Design the shaft that carries a toy quadcopter's propeller above and its driven gear below. Heights are from the ground.

1. Gear: acetal hub with a 1.96 mm bore, z = 21.6 to 28. It must neither slip nor be pulled off by the lift.
2. Bushes: 2 mm bore, at z = 28.2 to 31.2 and 43.2 to 46.2. The shaft goes in from below with its gear on.
3. Propeller: 2 mm bore, closed at z = 64, with two flats 1.55 mm apart in its upper end. A 1.2 mm screw crosses it at z = 62, square to the flats. Users change propellers.
4. A fixed rib ends at z = 20.6 under the shaft, and must not rub in flight.
5. Load: 8 mN m and 0.62 N upward at 5,600 rpm.
6. Damp grass, no maintenance; 400,000 a year.

At 400,000 a year a headed pin is far cheaper than a turned one, and cold heading can form the head and the flats in the die. Stainless steel 304 heads well and doesn't rust in wet grass.

The head, 3.2 mm across and 0.8 thick, sits under the gear's hub. Lift therefore pulls the gear against the bush instead of off the shaft. It ends 0.2 mm above the rib.

The first 6.1 mm above the head stays at 2 mm and is knurled to grip the gear. Everything above is 1.95 mm, so it slips through the gear's bore and runs in the bushes with 0.05 mm of play.

Two flats, 1.5 mm across, take the torque from z = 59 upward, so the screw only has to hold the lift. Its 1.3 mm hole leaves a sliver of steel on each side, 0.3 mm thick in the middle and running out at the flats. This is the weakest section, but 0.62 N is little for it. Torsion in the round part is 16 x 8 / (π x 1.95³) = 5.5 MPa.

The model, in build123d:

```python
"""Rotor shaft. A headed pin, knurled where the gear sits (the knurl is not drawn, only a plain cylinder), sized down where it runs, and with two flats for the propeller; the head takes the lift."""

from build123d import *

GEAR_HUB_Z = (21.6, 28)
SHAFT_D, JOURNAL_D, SHAFT_TOP_Z, SHAFT_HEAD_D, SHAFT_HEAD, CROSS_HOLE, CROSS_Z = 2, 1.95, 64, 3.2, 0.8, 1.3, 62
SHAFT_FLATS = 1.5
SHAFT_FLATS_Z = 59
LEAD_IN = 0.3
UP = (Align.CENTER, Align.CENTER, Align.MIN)
DOWN = (Align.CENTER, Align.CENTER, Align.MAX)

with BuildPart() as shaft:
    with Locations((0, 0, GEAR_HUB_Z[0])):
        Cylinder(JOURNAL_D / 2, SHAFT_TOP_Z - GEAR_HUB_Z[0], align=UP)
        Cylinder(SHAFT_D / 2, GEAR_HUB_Z[1] - GEAR_HUB_Z[0] - LEAD_IN, align=UP)
        Cylinder(SHAFT_HEAD_D / 2, SHAFT_HEAD, align=DOWN)
    chamfer(shaft.edges().sort_by(Axis.Z)[-1], LEAD_IN)
    fillet(shaft.edges().sort_by(Axis.Z)[0], 0.2)
    with Locations((0, 0, SHAFT_FLATS_Z)), GridLocations(0, SHAFT_FLATS + SHAFT_D, 1, 2):
        Box(SHAFT_D, SHAFT_D, SHAFT_TOP_Z - SHAFT_FLATS_Z, align=UP, mode=Mode.SUBTRACT)
    with Locations((0, 0, CROSS_Z)):
        Cylinder(CROSS_HOLE / 2, 2 * SHAFT_D, rotation=(90, 0, 0), mode=Mode.SUBTRACT)

result = shaft.part
```
